Under four of a spraying drone's motors hangs an atomiser, below a round housing full of electronics. One part must shut the housing and hold the atomiser.

Datum: the centre of the housing's open underside.

- Mouth: 98 mm in diameter, with four M3 threads at 30.8 mm left and right, front and back.
- A foam disc, 2 mm thick, covers the whole mouth. It has 5.4 mm holes at the threads and seals when squeezed to 1.4 mm, no more.
- The atomiser weighs under 0.2 kg. Its hollow stem is 18.8 mm wide at the top and swells to 19.3 mm at 28 mm below the datum.
- The stem's axis is 26 mm toward the drone's body. Its top is 15 mm below the datum, and a 3.4 mm cross hole, which points at the body, is at 22 mm.
- A 4 mm lead runs from the foam down into the stem.
- Vibration at 35 to 46 Hz, pesticide, washing. 6,000 a year.

A shallow lid with a socket in its floor does both jobs, and at 6,000 a year it is injection-moulded in one piece of glass-filled nylon, with 2 mm walls.

Foam must not set the screws' tension. So a post at each screw passes through the foam's hole and stands on the housing itself, while the rim stops 1.4 mm short. The squeeze then stays right, but the screws can't be pulled as tight as in metal. Each post ends in a ring of 5.4 by 3.4 mm, or 13.8 mm²: the 1.2 N m usual for an M3 screw pulls about 2 kN and would press it with 145 MPa, more than damp glass-filled nylon bears. 0.4 N m gives 0.67 kN and 48 MPa, ample for the foam; thread-locker keeps the screws from working loose.

The stem enters a socket 13 mm deep, which widens from 19.1 to 19.4 mm with it, and stops against a ledge. A 15.1 mm opening in the ledge lets the lead through. One M3 bolt crosses socket and stem, through a hole formed by a side pin.

Vibration makes the atomiser pull sideways at the socket's root. There the socket flares into a funnel, 38 mm wide at the floor, which spreads the bending over the lid. If the funnel's inside ran straight to the lead's opening, the nylon behind the ledge would be about 4.5 mm thick, over twice the walls, and might set with a void just where the bending is greatest. So the inside runs down to a width of 22.4 mm at 13 mm below the datum, and leaves a flat ledge 2 mm thick; about 3 mm remain there. A radius of 1 mm rounds the corner between funnel and ledge, since a sharp one would be a notch in the loaded root.

The model, in build123d:

```python
"""Pod cover. Its funnel takes the stalk, which is the atomiser's stem.
The origin is 25 mm above the centre of the housing's open underside; x points away from the drone's body, z up."""

from build123d import *

CLEAR = {3: 3.4, 4: 4.5, 5: 5.5, 6: 6.6}
POD_D = 98
POD_Z = (-25, 26)
POD_POSTS = [(30.8 * i, 30.8 * j) for i in (-1, 1) for j in (-1, 1)]
POST_D = 8
COVER_H, COVER_WALL = 6, 2
FOAM_SQUEEZED = 1.4
FOAM_STOP_D = 5.4
STALK_X, STALK_D, STALK_TOP, STALK_BOLT_Z = -26, 19, -40, -47
FUNNEL_D, FUNNEL_Z, FUNNEL_END = 38, -41, -53
LOW = (Align.CENTER, Align.CENTER, Align.MIN)


def outline(points, plane=Plane.XY, radius=0):
    """A closed sketch through the points, its corners rounded."""
    with BuildSketch(plane) as sketch:
        with BuildLine():
            Polyline(*points, close=True)
        make_face()
        if radius:
            fillet(sketch.vertices(), radius)
    return sketch.sketch


def blended(profile, corners, plane=Plane.XZ):
    """Half of a round piece's section, from (radius, height) points, to revolve about z, with some corners rounded: {number of the point: radius}."""
    with BuildSketch(plane) as sketch:
        add(outline(profile))
        for k, radius in corners.items():
            fillet(sketch.vertices().sort_by_distance((*profile[k], 0))[0], radius)
    return sketch.sketch


def rod(start, end, diameter, end_diameter=None):
    start, end = Vector(start), Vector(end)
    plane = Plane(start, z_dir=end - start)
    if end_diameter:
        return Solid.make_cone(diameter / 2, end_diameter / 2, (end - start).length, plane)
    return Solid.make_cylinder(diameter / 2, (end - start).length, plane)


COVER_FLOOR, COVER_RIM = POD_Z[0] - COVER_H, POD_Z[0] - FOAM_SQUEEZED


def pod_lid():
    """Shuts the pod from below."""
    high, r, w = COVER_RIM - COVER_FLOOR, POD_D / 2, COVER_WALL
    with BuildPart() as lid:
        revolve(blended([(0, COVER_FLOOR), (r - 0.3, COVER_FLOOR), (r, COVER_RIM), (r - w, COVER_RIM), (r - w - 0.2, COVER_FLOOR + w), (0, COVER_FLOOR + w)],
                        {1: 1.5 * w, 4: w / 2}), Axis.Z)
        with Locations(*[(x, y, COVER_FLOOR + 1) for x, y in POD_POSTS]):
            Cone(POST_D / 2, POST_D / 2 - 0.1, high - 1, align=LOW)
            Cone(FOAM_STOP_D / 2 + 0.1, FOAM_STOP_D / 2, COVER_H - 1, align=LOW)  # the screws clamp these, not the foam
        with Locations(*[(x, y, POD_Z[0]) for x, y in POD_POSTS]):
            Hole(CLEAR[3] / 2, COVER_H)
    return lid.part


s, w, axis = STALK_D / 2 + 0.1, COVER_WALL, Axis((STALK_X, 0, 0), (0, 0, 1))
outside = [(0, COVER_FLOOR + 1), (FUNNEL_D / 2 + 0.6, COVER_FLOOR + 1), (FUNNEL_D / 2 + 0.6, COVER_FLOOR), (FUNNEL_D / 2, COVER_FLOOR), (s + w + 0.3, FUNNEL_Z),
           (s + w, FUNNEL_END), (0, FUNNEL_END)]
# hollowed down to a flat ledge, so that the funnel's root is not thick enough to set with a void
inside = [(0, COVER_RIM), (FUNNEL_D / 2 - 1, COVER_RIM), (FUNNEL_D / 2 - 1.1, COVER_FLOOR + w), (s + 1.6, STALK_TOP + w), (s - 2, STALK_TOP + w), (s - 2.05, STALK_TOP),
          (s - 0.05, STALK_TOP), (s + 0.1, FUNNEL_END), (0, FUNNEL_END)]
with BuildPart() as cover:
    add(pod_lid())
    revolve(blended(outside, {3: w / 2, 4: 2 * w}).moved(Pos(STALK_X, 0, 0)), axis)
    revolve(blended(inside, {3: w / 2}).moved(Pos(STALK_X, 0, 0)), axis, mode=Mode.SUBTRACT)
    add(rod((STALK_X - 20, 0, STALK_BOLT_Z), (STALK_X + 20, 0, STALK_BOLT_Z), CLEAR[3]), mode=Mode.SUBTRACT)

result = cover.part
```
